Between the front and rear arms on a drone's right side, the electronics bay is open. This piece closes it and carries a video antenna.

Datum: the axis of a 6 mm round post that joins the two body plates, at the lower plate's face.
- The plates are 20 mm apart, and their edge lies 6.5 mm outboard. They must clamp the arms, not this piece.
- The front arm's flat face passes 5 mm outboard, 49.6 mm forward, and runs forward at 40° to the transverse axis. The rear arm's passes 0.7 mm inboard, 15.6 mm aft, and runs aft at 50°.
- Antenna jack: 1/4-36 thread, 6.35 mm, with an 8 mm hexagon behind the wall and a nut in front. Its seat is 2.5 mm outboard, 8.5 mm forward and 9.5 mm up, facing outward and 32° upward.
- The antenna weighs about 10 g and is tightened by hand.
- 150 a year.

No screw is needed. A 6.5 mm bore slips over the post, and the wall's two ends stop 0.3 to 0.5 mm short of the arms, which keep the guard from turning. The plates trap it from above and below. It is 19.75 mm high, so they still close on the arms.

The wall is 2 mm thick. At the antenna it grows into a round boss square to the jack's axis, with a 6.5 mm hole and 2 mm of material between nut and hexagon. Behind it, a hexagonal pocket of 8.5 mm across flats keeps the jack from turning while the antenna is screwed on. A 10.8 mm recess in front leaves room for the nut, which is 9.2 mm across its corners, but not for a common 8 mm socket, which is 11 to 12 mm outside. The recess can't grow to suit: only 0.5 mm of wall parts it from the post's bore, and at 12.5 mm it would cut 0.3 mm into that bore. So the nut is tightened with a deep 8 mm socket, turned down to 10.4 mm over its first 8 mm. This leaves about 0.5 mm of steel at the nut's corners, enough for so small a nut, and 0.2 mm of play all round in the recess. One such socket serves every guard, on the bench, before the guard goes onto its post.

The tilted boss and the pocket behind it would need slides in a mould. For 150 a year, the guard is printed in PA12 powder, which is tough enough for a knock on the antenna.

CAD program (CadQuery, mm):

```python
"""Right side guard.

The origin lies on the aircraft's centreline, at the lower plate's face. The nose points to -y and the right side to -x,
so the post stands at (-55.5, 8.5). side_guard() draws the left-hand guard, which is then mirrored.
"""

import math

import cadquery as cq

PRINT_PLAY = 0.25  # each side of a printed piece, and under its height, so that the plates clamp the arms
BAY = 20
STANDOFF_D = 6
SIDE_POST = (55.5, 8.5)
SMA_X = 58
SMA_H = 9.5
SMA_RISE = 32
SMA_HOLE = 6.5
SMA_SEAT = 2


def side_guard():
    """It stands on the side standoff; the arms at its two ends keep it from turning."""
    height = BAY - PRINT_PLAY
    rise = math.radians(SMA_RISE)
    seat = cq.Plane(
        origin=(SMA_X, 0, SMA_H),
        xDir=(math.sin(rise), 0, -math.cos(rise)),
        normal=(math.cos(rise), 0, math.sin(rise)),
    )
    guard = (
        cq.Workplane("XY")
        .polyline([(58.5, -39), (60.5, -40.5), (60.5, 18.5), (54.8, 23.3), (53.5, 21.8), (58.5, 17.6)])
        .close()
        .extrude(height)
    )
    guard = guard.edges(cq.selectors.NearestToPointSelector((60.5, 18.5, height / 2))).fillet(4)
    guard = guard.edges(cq.selectors.NearestToPointSelector((58.5, 17.6, height / 2))).fillet(2)
    guard = guard.union(cq.Workplane("XY").center(*SIDE_POST).circle(4.8).extrude(height))

    guard = guard.union(cq.Workplane(seat).circle(6.8).extrude(-4))
    # for the nut and a socket turned down to 10.4; wider, it would near the post's bore
    guard = guard.cut(cq.Workplane(seat).circle(5.4).extrude(10))
    guard = guard.cut(cq.Workplane(seat).circle(SMA_HOLE / 2).extrude(5, both=True))
    # keeps the jack from turning
    guard = guard.cut(
        cq.Workplane(seat)
        .workplane(offset=-SMA_SEAT)
        .polygon(6, 2 * (4 + PRINT_PLAY) / math.cos(math.pi / 6))
        .extrude(-8)
    )
    return guard.cut(cq.Workplane("XY").center(*SIDE_POST).circle(STANDOFF_D / 2 + PRINT_PLAY).extrude(BAY))


result = side_guard().mirror("YZ")
```
